A servo motor sticks out sideways at a robot's shoulder, where people and trays pass. It needs a guard at the front and over the lower part of its end.

Datum: the motor's axis, and the flat casting face beside it. "Out" is measured from that face.
- The face has two M8 threads, 165 mm ahead of the axis, 44 mm above and 44 mm below it.
- The motor is 174 mm square and reaches 178 mm out.
- Its power plug, 46 mm in diameter, lies 114 mm behind the axis and reaches 205 mm out. It must stay within reach.
- The guard must come off without disturbing the motor.
- Someone may lean on its outer end with 300 N.
- Damp hall; the guard is in plain view.
- 700 a year.

The guard hangs on two screws at one edge, so bending at that edge sets the thickness. 300 N at 202 mm gives 61 N m. In 4 mm sheet, about 190 mm of metal remains across the screw line, and the stress is near 120 MPa. S235 carries that. In 3 mm it would be about 215 MPa, close to yield.

One blank is laser-cut and bent twice into a Z. The first panel is the screwed flange. It widens from 130 mm at its free edge to 370 mm at the bend and so spreads the load. The second panel runs outward 128 mm ahead of the axis, 41 mm clear of the motor. The third turns back across the motor's end with 24 mm of air.

With a plain taper, the flange would run out to nothing at both ends of its bend. A press brake's die needs about 22 mm of flange in 4 mm sheet, and the lowest 55 mm and the top 20 mm of the bend would have less, so they would not form cleanly. The taper therefore runs into a strip along the whole bend, 30 mm deep, measured from the front panel's motor side. The strip's two corners are rounded to 5 mm, which leaves 25 mm at the very ends.

The end panel stops 72 mm behind the axis, so the power plug stays open to the hand. Its upper edge lies 12 mm above the axis, and the front panel slopes down to meet it. Inside bend radii equal the thickness. Powder coating protects the steel.

People pass the end panel's two free corners, and square ones in 4 mm sheet could hurt them. They are rounded to 15 mm, and all edges are deburred before coating.

The model, in FreeCAD:

```python
"""Motor guard. The motor's axis runs along y through x = -312, z = 670; the casting face is y = 110.
Ahead is -x, out is +y and up is +z."""

import math
import FreeCAD as App
import Part
from FreeCAD import Vector


def polar(r, angle):
    return r * math.cos(math.radians(angle)), r * math.sin(math.radians(angle))


SHOULDER_X, SHOULDER_Z = -312, 670
CLEAR = {3: 3.4, 4: 4.5, 5: 5.5, 6: 6.6, 8: 9, 10: 11, 12: 13.5, 16: 17.5, 20: 22}
CHEEK_BACK = 110
GUARD_BOLTS = [polar(171, 165), polar(171, 195)]  # M8
GUARD_T = 4


def prism(points, direction):
    """Extrudes the polygon through points."""
    return Part.Face(Part.makePolygon(points + points[:1])).extrude(direction)


def bend(x, y, r, start, end):
    """An arc of the section about (x, y), between two angles."""
    points = [Vector(x, y, 430) + Vector(*polar(r, a), 0) for a in (start, (start + end) / 2, end)]
    return Part.Arc(*points).toShape()


def corners(shape, x):
    """The edges through the sheet's thickness at an end that faces along x."""
    return [e for e in shape.Edges
            if abs(e.CenterOfMass.x - x) < 0.01 and abs(e.BoundBox.YLength - GUARD_T) < 0.01
            and abs(e.Length - GUARD_T) < 0.01]


# Bent sheet, inside radius GUARD_T
bends = [
    bend(-448, CHEEK_BACK + 2 * GUARD_T, 2 * GUARD_T, -90, 0),
    bend(-436, 308, GUARD_T, 180, 90),
    bend(-436, 308, 2 * GUARD_T, 90, 180),
    bend(-448, CHEEK_BACK + 2 * GUARD_T, GUARD_T, 0, -90),
]
near_end = [Vector(-470, CHEEK_BACK + GUARD_T, 430), Vector(-470, CHEEK_BACK, 430)]
far_end = [Vector(-240, 312, 430), Vector(-240, 312 + GUARD_T, 430)]
starts = [b.Vertexes[0].Point for b in bends]
ends = [b.Vertexes[-1].Point for b in bends]
section = Part.Wire([
    Part.makeLine(near_end[1], starts[0]),
    bends[0],
    Part.makeLine(ends[0], starts[1]),
    bends[1],
    Part.makeLine(ends[1], far_end[0]),
    Part.makeLine(far_end[0], far_end[1]),
    Part.makeLine(far_end[1], starts[2]),
    bends[2],
    Part.makeLine(ends[2], starts[3]),
    bends[3],
    Part.makeLine(ends[3], near_end[0]),
    Part.makeLine(near_end[0], near_end[1]),
])
part = Part.Face(section).extrude(Vector(0, 0, 800 - 430))

# The top slopes down from the flange's bend to the end panel
part = part.cut(prism([Vector(-450, 118, 800), Vector(-450, 308, 682), Vector(-450, 320, 682),
                       Vector(-450, 320, 810), Vector(-450, 118, 810)], Vector(220, 0, 0)))

# A strip of the flange along the whole bend, for the press brake's die: 30 deep, and 25 at its rounded ends
part = part.makeFillet(5, corners(part, -470))

# The rest of the flange tapers to its free end and takes the bolts
flange = prism([Vector(-492, CHEEK_BACK, 605), Vector(-470, CHEEK_BACK, 517.5),
                Vector(-470, CHEEK_BACK, 767.5), Vector(-492, CHEEK_BACK, 735)], Vector(0, GUARD_T, 0))
part = part.fuse(flange)
for u, v in GUARD_BOLTS:
    part = part.cut(Part.makeCylinder(CLEAR[8] / 2, GUARD_T + 2,
                                      Vector(SHOULDER_X + u, CHEEK_BACK - 1, SHOULDER_Z - v), Vector(0, 1, 0)))
part = part.removeSplitter()

part = part.makeFillet(15, corners(part, -240))  # the end panel's free corners, which people pass

result = part
Part.show(result)
```
